We need 400 tables a year for a one-axis linear motor stage that repeats within half a micron in room air at 10–35 °C; each carries 50 N hung 65 mm sideways and weighs under 0.25 kg. From the top's centre in mm, x along travel, it holds two 100×8.3×8 guide rails (backs y ±18.2, tops z -6.7, M4 threads x ±12.5/±37.5, y ±21.7), a 100×25.4 magnet yoke (z -12.5, M2 screws (±30, ±15) in 8×35.4 ears), a 5.94 stop bar (x 0, z -8, M2 screws y ±8) and, at z -4.5, a 40×6 scale (y -45.5) and 4×1 limit magnets (±15.5, -40.2; seats z -3.5). Payloads take M4 on 55×55 and 50×75, M4 at ±(37.5, 24) and ±(-24, 37.5) about x 6, and M3 on 25×50 about x -5; fixed parts beyond y ±27.3 reach z -5.9, and 17 mm either way must uncover two 7 mm screw heads, x ∓37.5, y ±25.

Half a micron needs straight, parallel rails, so I mill the table from 7075-T6 flat bar, cut both rail seats and their shoulders in one set-up, lap them and anodise. About 75 cm³ weighs 0.21 kg; steel would weigh nearly 0.6.

Between the rails it is 12.2 mm thick over the yoke. Outside them its underside rises to z = -5.6, which clears the fixed parts by 0.3.

It is 102 mm long, with ends bowed to a 600 mm radius. At y = 25 the edge lies 50.5 from the middle, so 17 mm of travel brings it to 33.5, and the screw head starts at 34. Straight ends would touch it.

Four pads stand 0.3 proud, so only they need lapping on top. The 55 mm and M3 patterns lie over the guides. Those holes are blind, 5.1 deep, so no chip falls through. The rail screws sink into 7.5 mm counterbores with 2 mm of metal under their heads. The scale butts against a milled wall, which sets it straight.

The part in build123d (millimetres):

```python
"""Carriage. Its top lies at z = 32: take 32 off each height here to get the brief's z."""

from build123d import *

HEIGHT = 32
FAR_Y, NEAR_Y = 40.5, -54.5
TRAVEL = 25
CORNER_R = 1.5
OPEN = 62  # channels and steps run out this far from the middle
SLOT_R = 2.5
M4_CLEAR = 4.5
M4_BORE = 7.5
PITCH = {2: 0.4, 3: 0.5, 4: 0.7, 5: 0.8}  # ISO metric coarse
SIDES = (1, -1)
DOWN = (Align.CENTER, Align.CENTER, Align.MAX)


def four(x, y):
    return [(x, y), (-x, y), (-x, -y), (x, -y)]


RAIL_H = 8
PAIR_W = 18
RAIL_XS = [25 * (i - 1.5) for i in range(4)]
RAIL_HOLE = 3.5
ROLLER_Y, ROLLER_Z = 27.2, 21.3
INNER_BACK = ROLLER_Y - PAIR_W / 2
RAIL_TOP = ROLLER_Z + RAIL_H / 2
INNER_SCREWS = [(x, s * (INNER_BACK + RAIL_HOLE)) for s in SIDES for x in RAIL_XS]
SIDE_THREAD = 6
M2_THREAD = 5
CARRIAGE_L, CARRIAGE_BOW, UNDERSIDE = 102, 600, 26.4
PAD_RISE, PAD_Y, PAD_CENTRE, PAD_RADII = 0.3, 17, 90, (87.5, 50)
WING_TOP, LAND_L, LAND_Y = 31.2, 38, NEAR_Y - 0.5
WING_HOLE_XS, WING_HOLE_Z, END_HOLE_Z = (-15, 15), 28.9, 25.8
TOOLING_HOLES, TOOLING_D, TOOLING_DEPTH = [(-25, 0), (25, 0)], 3, 6
RIB_Z = 18
SEAT_OUT = 26.8
RELIEF_Z = 27.5
WING_LIP = 5
HEAD_SEAT = RAIL_TOP + 2
PAYLOAD_THREAD, PAYLOAD_HOLE = 4, 5.1  # blind over the rollers, so that no chip or screw gets into the guides
STACK_X = 6  # middle of the turned M4 square
BRACKET_HOLES = four(55 / 2, 55 / 2)
M4_HOLES = four(50 / 2, 75 / 2) + [(STACK_X + s * x, s * y) for s in SIDES for x, y in ((37.5, 24), (-24, 37.5))]
M3_HOLES = [(x - 5, y) for x, y in four(25 / 2, 50 / 2)]
DIMPLES = [(x + dx, s * 32.5 + dy) for s in SIDES for x in (-38, 13) for dx, dy in four(4, 3.75)]
DIMPLE_DEPTH = 0.9
BAR_T = 6
BAR_TOP = 24
BAR_SCREW_YS = (-8, 8)
YOKE_W = 25.4
YOKE_TOP = 19.5
YOKE_SCREWS = four(30, 15)
EARS = (8, 35.4)
GLUE = 0.1
SCALE, SCALE_Y, TUNNEL_W = (40, 6, 0.2), -45.5, 8  # against the wall of a tunnel cut 1.1 into the underside, wiped from either end
LIMIT_D, LIMIT_T = 4, 1
LIMITS = [(s * (TRAVEL / 2 + 1 + LIMIT_D / 2), -40.2) for s in SIDES]  # opposite poles out; each trips from 1 mm past the travel to the end stop, 17 mm from the middle


def patch(x0, x1, y0, y1, radius=0):
    with BuildSketch() as plan:
        with Locations(((x0 + x1) / 2, (y0 + y1) / 2)):
            Rectangle(abs(x1 - x0), abs(y1 - y0))
        if radius:
            fillet(plan.vertices(), radius)
    return plan.sketch


def lane(y0, y1):
    """A strip that runs out at both ends."""
    return patch(-OPEN, OPEN, y0, y1)


def bowed_plan(length, bow):
    with BuildSketch() as plan:
        add(lane(NEAR_Y, FAR_Y))
        for s in SIDES:
            with Locations(Location((s * (length / 2 - bow), 0), 90)):
                Circle(bow, mode=Mode.INTERSECT)
        fillet(plan.vertices(), CORNER_R)
    return plan.sketch


def carriage_plan():
    with BuildSketch() as plan:
        add(bowed_plan(CARRIAGE_L, CARRIAGE_BOW))
        with Locations((0, NEAR_Y)):
            Trapezoid(LAND_L + 3, NEAR_Y - LAND_Y, 20, rotation=180, align=(Align.CENTER, Align.MIN))
        fillet([v for v in plan.vertices() if abs(v.X) < LAND_L and v.Y > LAND_Y + 0.1], 7)
    return plan.sketch


def pads_plan():
    """Four contact pads: parts of two rings."""
    with BuildSketch() as plan:
        with Locations((PAD_CENTRE, 0), (-PAD_CENTRE, 0)):
            Circle(PAD_RADII[0])
            Circle(PAD_RADII[1], mode=Mode.SUBTRACT)
        add(lane(-PAD_Y, PAD_Y), mode=Mode.SUBTRACT)
        add(lane(NEAR_Y, -NEAR_Y), mode=Mode.INTERSECT)
        fillet([v for v in plan.vertices() if abs(v.Y) < PAD_Y + 1], 1)
    return plan.sketch


def carriage_steps():
    """Outlines and ceiling of each cut in the underside of the carriage."""
    wall = SCALE_Y - SCALE[1] / 2
    ears = [patch(x - EARS[0], x + EARS[0], -OPEN, OPEN) for x, _ in YOKE_SCREWS[:2]]
    return {"yoke seat": ([lane(-YOKE_W / 2 - 0.5, YOKE_W / 2 + 0.5)], YOKE_TOP),
            "ear seats": (ears, YOKE_TOP),
            "stop bar slot": ([patch(-BAR_T / 2, BAR_T / 2, -OPEN, OPEN)], BAR_TOP),
            "rail seats": ([lane(s * INNER_BACK, s * OPEN) for s in SIDES], RAIL_TOP),
            "underside": ([lane(s * SEAT_OUT, s * OPEN) for s in SIDES], UNDERSIDE),
            "scale tunnel": ([lane(wall, wall + TUNNEL_W)], RELIEF_Z),
            "tunnel mouths": ([patch(s * (SCALE[0] / 2 + 1), s * OPEN, NEAR_Y + WING_LIP, wall + TUNNEL_W, SLOT_R) for s in SIDES], RELIEF_Z)}


def facing(way, *points):
    """Places on a face that looks along way."""
    return Locations(*[Plane(point, z_dir=way) for point in points])


def bore(d, depth):
    Cylinder(d / 2, depth, align=DOWN, mode=Mode.SUBTRACT)


def tapped(size, depth):
    """A blind ISO metric thread, drilled three pitches deeper."""
    bore(size, depth)
    bore(size - PITCH[size], depth + 3 * PITCH[size])


with BuildPart() as carriage:
    with BuildSketch(Plane.XY.offset(RIB_Z)):
        add(carriage_plan())
    extrude(amount=HEIGHT - RIB_Z)
    with BuildSketch(Plane.XY.offset(HEIGHT)):
        add(lane(-OPEN, OPEN))
        add(pads_plan(), mode=Mode.SUBTRACT)
    extrude(amount=-PAD_RISE, mode=Mode.SUBTRACT)
    with BuildSketch(Plane.XY.offset(WING_TOP)):
        add(lane(-OPEN, -FAR_Y))
    extrude(amount=HEIGHT, mode=Mode.SUBTRACT)
    for plans, ceiling in carriage_steps().values():
        with BuildSketch(Plane.XY.offset(ceiling)):
            add(plans)
        extrude(amount=-HEIGHT, mode=Mode.SUBTRACT)
    with Locations(*[(x, y, HEIGHT) for x, y in INNER_SCREWS]):
        bore(M4_BORE, HEIGHT - HEAD_SEAT)
        bore(M4_CLEAR, HEIGHT - RAIL_TOP)
    with Locations(*[(x, y, HEIGHT) for x, y in M4_HOLES]):
        bore(4, HEIGHT - RAIL_TOP)
    for size, holes in ((4, BRACKET_HOLES), (3, M3_HOLES)):
        with Locations(*[(x, y, HEIGHT) for x, y in holes]):
            bore(size, PAYLOAD_THREAD)
            bore(size - PITCH[size], PAYLOAD_HOLE)
    with Locations(*[(x, y, HEIGHT) for x, y in TOOLING_HOLES]):
        bore(TOOLING_D, TOOLING_DEPTH)
    with facing((0, 0, -1), *[(x, y, YOKE_TOP) for x, y in YOKE_SCREWS], *[(0, y, BAR_TOP) for y in BAR_SCREW_YS]):
        tapped(2, M2_THREAD)
    with facing((0, 0, -1), *[(x, y, UNDERSIDE) for x, y in LIMITS]):
        bore(LIMIT_D + 2 * GLUE, RELIEF_Z + LIMIT_T - UNDERSIDE)
    with Locations(*[(x, y, HEIGHT) for x, y in DIMPLES]):
        Cone(0, DIMPLE_DEPTH, DIMPLE_DEPTH, align=DOWN, mode=Mode.SUBTRACT)
    with facing((0, -1, 0), *[(x, LAND_Y, WING_HOLE_Z) for x in WING_HOLE_XS]):
        tapped(3, PAYLOAD_THREAD)
    with facing((-1, 0, 0), (-CARRIAGE_L / 2, 0, END_HOLE_Z)):
        tapped(3, SIDE_THREAD)

result = carriage.part
```
